- Guides the pull rod of a spring balancer where it leaves the front of its iron housing. Nothing else guides the rod.
- Rod: 49.9 mm, alloy steel, stroke 247 mm.
- Housing: bore 60 mm, 64 mm deep and open behind, in a machined nose face 116 mm across. Datum: this face.
- With the rod fully in, the neck of its eye, 56 × 48 mm, comes to 6.9 mm in front of the face.
- With the rod fully out, the eye's pin is 336 mm in front. Friction and weight load it sideways with about 300 N (estimate).
- A wiper ring, 50 × 58 × 4 mm, must sit on the outside: the air is full of wood dust.
- It wears, and is changed from the front, with the eye off the rod. The springs pull the rod in with 7.5 kN or more; three M10 screws in the housing's rear lid jack it out against them.
- Ten needed each year.

A long overhang on a short guide makes edge pressure the thing to check. 300 N at 365 mm from the guide's middle is 110 Nm. Over about 61 mm of bearing length on a 50 mm rod, the edges see 6 × 110,000 / (50 × 61²) = 3.5 MPa. That is mild for phosphor bronze, which runs well on steel as long as it is greased. The sleeve therefore uses nearly the whole depth of the housing's bore.

A plain bore holds next to no grease, and the wiper scrapes off what is put on the rod outside. So the bore has a groove round its middle, 6 mm wide and 1.5 mm deep. There it hardly alters the pressure at the edges, and leaves 3.5 mm of wall. It holds only 1.5 ml, a coat of 0.04 mm over the stroke, so it must be refilled at each service without taking the eye off. For that the housing's designer is asked for an M6 grease nipple in the side of its nose, 9 mm behind the face and midway between two screws, with a 5 mm hole through to the bore. Without it the groove can be filled only with the eye off.

The screws let the sleeve go in four ways, and a slot alone would meet the nipple in only one. The grease therefore comes into a ring round the outside of the sleeve, 6 mm wide and 1 mm deep. From there a slot along the outside, 4 mm wide and 1.5 mm deep, leads back to a 3 mm hole into the groove. Where the slot lies over the groove, 2 mm of wall is left.

A flange 96 mm across carries four M6 screws on an 82 mm circle, outside the reach of the eye's neck. The flange can't be thick: at 6 mm it leaves 0.9 mm to the eye. The wiper has to fit in that same thickness, so its 4 mm seat is turned into the flange's front.

It is turned from hollow bronze bar, which saves boring out the middle, and then drilled, and its slot is milled. The body has 0.05 mm of play in the housing, so it draws out by hand once the eye is off. The jacking screws must hold the springs before the eye's pin is drawn: without them the eye snaps back onto the flange with 7.5 kN. The pin may be drawn only with the rod fully in: further out the springs pull with up to 30 kN, and the rod is out of the screws' reach.

The model, in build123d:

```python
"""Rod guide."""

import math
from typing import NamedTuple
from build123d import *

PITCH = {3: 0.5, 4: 0.7, 5: 0.8, 6: 1, 8: 1.25, 10: 1.5, 12: 1.75, 16: 2, 20: 2.5, 22: 1.5, 24: 3, 25: 1.5, 40: 1.5, 45: 1.5, 75: 2}
CLEARANCE = {3: 3.4, 4: 4.5, 5: 5.5, 6: 6.6, 8: 9, 10: 11, 12: 13.5, 16: 17.5, 20: 22, 24: 26}
HEAD = {3: 5.5, 4: 7, 5: 8.5, 6: 10, 8: 13, 10: 16, 12: 18, 16: 24, 20: 30, 24: 36}  # ISO 4762
STOCK = 3  # on cast faces that are machined
LEAD = 1  # lead-in chamfer
PLAY = 0.05  # running and slip fits


def sign(way):
    return 1 if way[0] == "+" else -1


def polar(r, angle, centre=(0, 0)):
    return centre[0] + r * math.cos(math.radians(angle)), centre[1] + r * math.sin(math.radians(angle))


def ring(d, count, centre=(0, 0), phase=0.5):
    return tuple(polar(d / 2, 360 * (k + phase) / count, centre) for k in range(count))


class Holes(NamedTuple):
    """Drilled holes; tapped to "thread" deep, reamed, or with a flat floor."""
    way: str
    level: float
    points: tuple
    d: float
    depth: float
    thread: float = 0
    reamed: bool = False
    flat: bool = False


class Seat(NamedTuple):
    """A seat with a lead-in at its mouth. Inside "inner" its floor is cast clear; a fine one is finished by a boring head."""
    way: str
    mouth: float
    centre: tuple
    d: float
    depth: float
    inner: float = 0
    fine: bool = False


class Facing(NamedTuple):
    """A milled band, "width" wide, inside the outline round some circles (u, v, r)."""
    way: str
    level: float
    circles: tuple
    width: float


class Screws(NamedTuple):
    """Screws whose heads bear at "level" and whose threads start "grip" further in."""
    way: str
    level: float
    points: tuple
    size: int
    length: int
    grip: float
    standard: str = "ISO4762"

    def clear(self, sunk=0, across=0):
        mouth = self.level + sign(self.way) * sunk
        bore = [Holes(self.way, mouth, self.points, across or HEAD[self.size] + 2, sunk, flat=True)] if sunk else []
        return [*bore, Holes(self.way, mouth, self.points, CLEARANCE[self.size], sunk + self.grip + STOCK + 1 if sunk else self.grip + 1)]

    def under(self, washer):
        return self._replace(level=self.level - sign(self.way) * washer[2], grip=self.grip - washer[2])

    def in_tube(self, side, wall):
        """The screws clamp the wall of a tube that lies on the work, and are reached through the other."""
        seat = self.level - sign(self.way) * self.grip
        return [Holes(self.way, seat + sign(self.way) * level, self.points, d, wall + 8) for level, d in ((side, HEAD[self.size] + 2), (wall, CLEARANCE[self.size]))]

    def tapped(self, points=None, through=0):
        thread = math.ceil((through or self.length - self.grip) + 2 * PITCH[self.size])
        return Holes(self.way, self.level - sign(self.way) * self.grip, points or self.points, self.size, thread + math.ceil(3 * PITCH[self.size]), thread)


SHELL_NOSE = 372
ROD_D = 50
GUIDE_D = 60
WIPER = (ROD_D - 1.2, 58, 4)
GUIDE_SCREWS = Screws("+X", SHELL_NOSE + 6, ring(82, 4, phase=0), 6, 16, 6)
UNIT = {"X": Vector(1, 0, 0), "Y": Vector(0, 1, 0), "Z": Vector(0, 0, 1)}
ADD = Mode.ADD
CUT = Mode.SUBTRACT


def spot(axis, level, u=0, v=0):
    return Vector({"X": (level, u, v), "Y": (u, level, v), "Z": (u, v, level)}[axis])


def at(way, level, centre=(0, 0), turn=0):
    """A place on a face: z where the face looks, x turned from u toward v."""
    return Plane(spot(way[1], level, *centre), spot(way[1], 0, *polar(1, turn)), UNIT[way[1]] * sign(way)).location


def across(axis, level):
    return at("-Y" if axis == "Y" else "+" + axis, level)


def corners(points):
    """Each corner (u, v, radius) of a polygon as the start, middle and end of its arc, or as one point."""
    out = []
    for before, here, after in zip((points[-1], *points[:-1]), points, (*points[1:], points[0])):
        p = Vector(*here[:2])
        if len(here) < 3 or not here[2]:
            out.append((p,))
            continue
        a, b = (Vector(*before[:2]) - p).normalized(), (Vector(*after[:2]) - p).normalized()
        half = math.acos(a.dot(b)) / 2
        run = here[2] / math.tan(half)
        out.append((p + a * run, p + (a + b).normalized() * (here[2] / math.sin(half) - here[2]), p + b * run))
    return out


def wraps(circles):
    """The arcs of a band drawn anticlockwise round circles (u, v, r); a negative r is a hollow."""
    normals = [math.degrees(math.atan2(b[1] - a[1], b[0] - a[0]) - math.acos((a[2] - b[2]) / math.dist(a[:2], b[:2]))) for a, b in zip(circles, (*circles[1:], circles[0]))]
    out = []
    for (u, v, r), start, end in zip(circles, (normals[-1], *normals[:-1]), normals):
        sweep = (end - start) % 360 - 360 * (r < 0)
        out.append(tuple(Vector(*polar(r, start + sweep * share, (u, v))) for share in (0, 0.5, 1)))
    return out


def closed(arcs):
    edges = []
    for arc, following in zip(arcs, (*arcs[1:], arcs[0])):
        edges += [Edge.make_three_point_arc(*arc)] if len(arc) == 3 else []
        edges += [Edge.make_line(arc[-1], following[0])] if (arc[-1] - following[0]).length > 1e-6 else []
    return Face(Wire(edges))


def outline(points):
    return closed(corners(points))


def disc(d, centre=(0, 0)):
    return Face(Wire.make_circle(d / 2, Plane((*centre, 0))))


def band(circles, inset=0):
    return disc(2 * (circles[0][2] - inset), circles[0][:2]) if len(circles) == 1 else closed(wraps([(u, v, r - inset) for u, v, r in circles]))


def prism(axis, sketch, start, end, mode=ADD, taper=0):
    sketches = sketch if isinstance(sketch, list) else [sketch]
    extrude([across(axis, start) * s for s in sketches], amount=abs(end - start), dir=UNIT[axis] * (1 if end > start else -1), taper=taper, mode=mode)


def turned(axis, profile, centre=(0, 0), mode=ADD, seam=0):
    """Revolves a profile of (radius, level, corner radius)."""
    revolve(at("+" + axis, 0, centre, seam) * (Plane.XZ * outline(profile)), Axis(spot(axis, 0, *centre), UNIT[axis]), mode=mode)


def machine(cuts):
    """Faces, bores, drills and taps the part that is being built."""
    for cut in cuts:
        axis, out = cut.way[1], sign(cut.way)
        if isinstance(cut, Facing):
            prism(axis, band(cut.circles), cut.level, cut.level + out * (STOCK + 1), CUT)
        elif isinstance(cut, Seat):
            r, top, floor = cut.d / 2, cut.mouth, cut.mouth - out * cut.depth
            turned(axis, ((0, floor), (r, floor), (r, top - out * LEAD), (r + LEAD + 0.2, top + out * 0.2), (0, top + out * 0.2)), cut.centre, CUT)
        else:
            r, core = cut.d / 2, (cut.d - PITCH[cut.d]) / 2 if cut.thread else 0
            side = ((r, -cut.thread), (core, -cut.thread), (core, -cut.depth)) if cut.thread else ((r, -cut.depth),)
            hole = Solid.revolve(Plane.XZ * outline(((0, 0), (r, 0), *side, (0, -cut.depth))), 360, Axis.Z)
            with Locations(*[at(cut.way, cut.level, p) for p in cut.points]):
                add(hole, mode=CUT)


GREASE_GROOVE, GREASE_RING = (-31.5, -25.5), (-12, -6)  # round the middle of the bore; round the outside, under the housing's nipple
GREASE_DEPTH, RING_DEPTH = 1.5, 1  # of the groove and the slot; of the ring
GREASE_SLOT = tuple((0, sum(ends) / 2, 2) for ends in (GREASE_GROOVE, GREASE_RING))  # along the outside, from over the groove to the ring
GUIDE_PROFILE = ((ROD_D / 2 + 1, -60), (GUIDE_D / 2 - 1, -60), ((GUIDE_D - PLAY) / 2, -58),
                 ((GUIDE_D - PLAY) / 2, GREASE_RING[0]), *((GUIDE_D / 2 - RING_DEPTH, z) for z in GREASE_RING), ((GUIDE_D - PLAY) / 2, GREASE_RING[1]),
                 ((GUIDE_D - PLAY) / 2, 0), (48, 0), (48, GUIDE_SCREWS.grip),
                 (WIPER[1] / 2, GUIDE_SCREWS.grip), (WIPER[1] / 2, GUIDE_SCREWS.grip - WIPER[2]), (ROD_D / 2, GUIDE_SCREWS.grip - WIPER[2]),
                 (ROD_D / 2, GREASE_GROOVE[1]), *((ROD_D / 2 + GREASE_DEPTH, z) for z in GREASE_GROOVE[::-1]), (ROD_D / 2, GREASE_GROOVE[0]), (ROD_D / 2, -59))
GUIDE_CUTS = [*GUIDE_SCREWS._replace(way="+Z", level=GUIDE_SCREWS.grip).clear(), Facing("+Y", GUIDE_D / 2 - GREASE_DEPTH, GREASE_SLOT, 4),
              Holes("+Y", GUIDE_D / 2, (GREASE_SLOT[0][:2],), 3, (GUIDE_D - ROD_D) / 2)]  # the last leads from the slot into the groove
profile = GUIDE_PROFILE
cuts = GUIDE_CUTS

with BuildPart() as piece:
    turned("Z", profile)
    machine(cuts)

result = piece.part
```
